- Job: holds an upright air cylinder above the slide of a screwdriving head.
- Datum: the cylinder's axis, at the cylinder's lower face; y points to the rear.
- Cylinder, standing on top: 45 mm square, ISO 15552 pattern for 32 bore, four M6 threads on a 32.5 mm square. A centring boss, 30 mm in diameter, reaches 11 mm down, with the rod through it.
- Support below: the end of an upright plate, 90 mm wide and 10 mm thick, from y = 39 to 49. M5 threads in it at y = 44, x = ±12 and ±36.
- A column rises behind y = 49.
- Two drivers travel up and down in front; their backs reach y = -40.
- Load: 207 N up or down along the axis.
- Quantity: 120 a year.

The boss sets the thickness: 12 mm takes in all 11 mm of it, so nothing stands out below. The bore is 30.2 mm with a chamfer on top, where the boss enters.

The piece is 6061-T6, milled from both sides and anodised. Four M6 screws come from below, sunk 6.5 mm. Four M5 screws go down into the upright plate from above. They lie outside the cylinder's 45 mm square, so a key reaches them with the cylinder in place.

In plan it is 90 mm wide, like its support, and runs from y = -25 to 49. The front edge stays 15 mm behind the drivers, and its corners are clipped.

At the support's front face the cylinder bends it with 207 x 0.039 = 8 N m. On a section of 90 x 12 mm that is about 4 MPa. The M5 screws, 5 mm from the edge on which it tips, carry about 0.5 kN each.

The part in OpenSCAD (millimetres):

```openscad
// Cylinder plate. z = 0 is its underside; the cylinder's lower face, the brief's datum, lies at z = 12.

$fn = 96;
eps = 0.01;

BOTH = [-1, 1];
// clearance diameter, counterbore diameter, counterbore depth
M5 = [5.5, 9, 5.5];
M6 = [6.6, 11, 6.5];
COLUMN_Y = 109;
BACK_W = 90;
BACK_T = 10;
BACK_Y = COLUMN_Y - BACK_T;
BACK_TOP_SCREWS = [-36, -12, 12, 36];
CYLINDER_Y = 60;
TOP_PLATE_T = 12;
CYLINDER_BOLTS = [for (a = BOTH, b = BOTH) [a * 16.25, b * 16.25]];
CYLINDER_BOSS = 30;

// A whole outline from its right half.
function mirrored(half) =
    concat(half, [for (i = [len(half) - 1 : -1 : 0]) [-half[i][0], half[i][1]]]);

// A through hole along +z, with its counterbore at z = 0.
module counterbored(screw, depth) {
    translate([0, 0, -eps]) {
        cylinder(d = screw[0], h = depth + 2 * eps);
        cylinder(d = screw[1], h = screw[2] + eps);
    }
}

// A 45 degree chamfer at the mouth of a bore, which opens upwards at z = 0.
module lead_in(d, size = 0.4) {
    translate([0, 0, -size])
        cylinder(r1 = d / 2, r2 = d / 2 + size + eps, h = size + eps);
}

difference() {
    linear_extrude(TOP_PLATE_T)
        polygon(mirrored([
            [BACK_W / 2 - 12, -25],
            [BACK_W / 2, -13],
            [BACK_W / 2, COLUMN_Y - CYLINDER_Y]
        ]));

    translate([0, 0, -eps])
        cylinder(d = CYLINDER_BOSS + 0.2, h = TOP_PLATE_T + 2 * eps);
    translate([0, 0, TOP_PLATE_T])
        lead_in(CYLINDER_BOSS + 0.2);

    // ISO 15552, bore 32
    for (p = CYLINDER_BOLTS)
        translate(p)
            counterbored(M6, TOP_PLATE_T);

    for (x = BACK_TOP_SCREWS)
        translate([x, BACK_Y + BACK_T / 2 - CYLINDER_Y, TOP_PLATE_T])
            mirror([0, 0, 1])
                counterbored(M5, TOP_PLATE_T);
}
```
